Your piece grips the case of a servo and joins it to the rest of the limb; it serves in the shins and upper arms of a small robot.

From the servo's output axis, along the case:
- Its two faces are 39.0 apart. Each has four pilot holes for 2 mm tapping screws, on a 14 circle centred at 19.5, the first at 12.5.
- The case is 20.1 wide, centred on the axis, and its tail ends at 29.8.
- The limb's flat web begins at 35. It brings two M2 screws, 13 from the centre toward each of the servo's faces, which need threads on your side.

In the upper arms, a cable with plugs 7.8 wide and 4.0 thick comes through an 11 mm hole in the middle of that web. It must get out sideways past the servo's tail, on one side, after everything is screwed together. The servo can stall at 1.67 N m. The yearly need is 4,000 pieces.

The gap between limb and servo tail is 35 - 29.8 = 5.2 mm, and the plug is 4.0 mm thick. A 1.52 mm web across the whole gap would leave 3.7 mm and block it. So the web has a slot that starts at the centre hole, widens to 32 mm and opens at one edge. There the plug has the full 5.2 mm.

The piece is a U of laser-cut and bent aluminium, 39.3 mm wide inside, so the servo slips in with 0.15 mm a side. Four screws a cheek hold it. At stall each takes 1.67 / (8 x 0.007) = 30 N. Their holes are 2.4 mm, because the bends shift the cheeks.

The edge without the slot keeps a 6.2 mm lip for stiffness. The web is too thin to tap, so two M2 nuts are pressed in from the servo's side. They stand 1.5 mm high and stay 2.2 mm off the tail.

CAD program (CadQuery, mm):

```python
"""Link clevis. The slot leaves 5.2 between the limb's web and the servo's tail, so that a cable and its plugs (4.0 thick) pass when all is screwed together.

z = 0 is the face that meets the limb's web, 35 from the servo's output axis; z runs toward the servo, and x toward one of its two faces."""

import math
import cadquery as cq

SHEET = 1.52
RELIEF = 1.5
CORNER = 1.5
M2_WIDE = 2.4
CLINCH_HOLE = 4.2
SERVO_FACE = 19.5
HOLE_RING = 7
MOUNT = 19.5  # from the axis to the middle of the ring of mounting holes
HORN_HOLES = [(HOLE_RING, 0), (0, HOLE_RING), (-HOLE_RING, 0), (0, -HOLE_RING)]
CHEEK = 22
HUB_HOLE = 8
REACH = 23  # from the limb's web to the joint at the limb's far end
GRIP_PLAY = 0.15
GRIP_HALF = SERVO_FACE + GRIP_PLAY + SHEET  # outside of a bracket that holds a servo by its faces
SIDE = 11.75  # outside of a bracket that lies along a servo's wide side
LINK = 58
CLEVIS_REACH = LINK - REACH
LIP = 6.2  # long enough to lie across the die
LIP_END = 0.8
LEAD_HOLE = 11
LEAD_SLOT = [(LEAD_HOLE / 2, 0), (8.5, -5.5), (16, -5.5), (16, -CHEEK / 2)]  # half of the clevis's open slot
LINK_SCREW_X = 13

BEND = 2 * SHEET  # outside radius of a bend

half = GRIP_HALF
reach = CLEVIS_REACH - MOUNT
nose = 1
lip = 2 * (half - BEND - RELIEF - LIP_END)

# The web and its two round-ended cheeks
inside = (
    cq.Workplane("XY", origin=(0, 0, SHEET))
    .box(2 * (half - SHEET), 2 * CHEEK, 2 * CHEEK, centered=(True, True, False))
    .edges("|Y and <Z")
    .fillet(BEND - SHEET)
)
link = (
    cq.Workplane("YZ", origin=(-half, 0, 0))
    .moveTo(-CHEEK / 2, 0)
    .lineTo(CHEEK / 2, 0)
    .lineTo(CHEEK / 2, reach - nose)
    .threePointArc((0, reach - nose + CHEEK / 2), (-CHEEK / 2, reach - nose))
    .close()
    .extrude(2 * half)
    .edges("|Y and <Z")
    .fillet(BEND)
    .cut(inside)
)

# A ring of four screw holes round a larger one, through both cheeks
horn_pattern = (
    cq.Workplane("YZ", origin=(-half, 0, reach))
    .circle(HUB_HOLE / 2)
    .pushPoints(HORN_HOLES)
    .circle(M2_WIDE / 2)
    .extrude(2 * half)
)
link = link.cut(horn_pattern)

# Holes and open slot in the web
web_holes = (
    cq.Workplane("XY")
    .circle(LEAD_HOLE / 2)
    .pushPoints([(-LINK_SCREW_X, 0), (LINK_SCREW_X, 0)])
    .circle(CLINCH_HOLE / 2)
    .extrude(SHEET)
)
lead_slot = (
    cq.Workplane("XY")
    .polyline(LEAD_SLOT + [(-x, y) for x, y in reversed(LEAD_SLOT)])
    .close()
    .extrude(SHEET)
    .edges("|Z")
    .filter(lambda e: abs(e.Center().y - LEAD_SLOT[1][1]) < 0.01)
    .fillet(CORNER)
)
link = link.cut(web_holes).cut(lead_slot)

# Room for the lip's bend, with a round relief at each end
bend_y = SIDE - BEND
room = cq.Workplane("XY", origin=(0, bend_y, 0)).box(
    lip + 2 * RELIEF, BEND, SHEET, centered=(True, False, False)
)
reliefs = (
    cq.Workplane("XY", origin=(0, bend_y, 0))
    .pushPoints([(-(lip + RELIEF) / 2, 0), ((lip + RELIEF) / 2, 0)])
    .circle(RELIEF / 2)
    .extrude(SHEET)
)
link = link.cut(room).cut(reliefs)

# The lip
s = math.sqrt(0.5)
inner = BEND - SHEET
lip_flange = (
    cq.Workplane("YZ", origin=(-lip / 2, 0, 0))
    .moveTo(bend_y, 0)
    .threePointArc((bend_y + BEND * s, BEND - BEND * s), (SIDE, BEND))
    .lineTo(SIDE, LIP)
    .lineTo(SIDE - SHEET, LIP)
    .lineTo(SIDE - SHEET, BEND)
    .threePointArc((bend_y + inner * s, BEND - inner * s), (bend_y, SHEET))
    .close()
    .extrude(lip)
    .edges("|Y and >Z")
    .fillet(CORNER)
)

result = link.union(lip_flange)
```
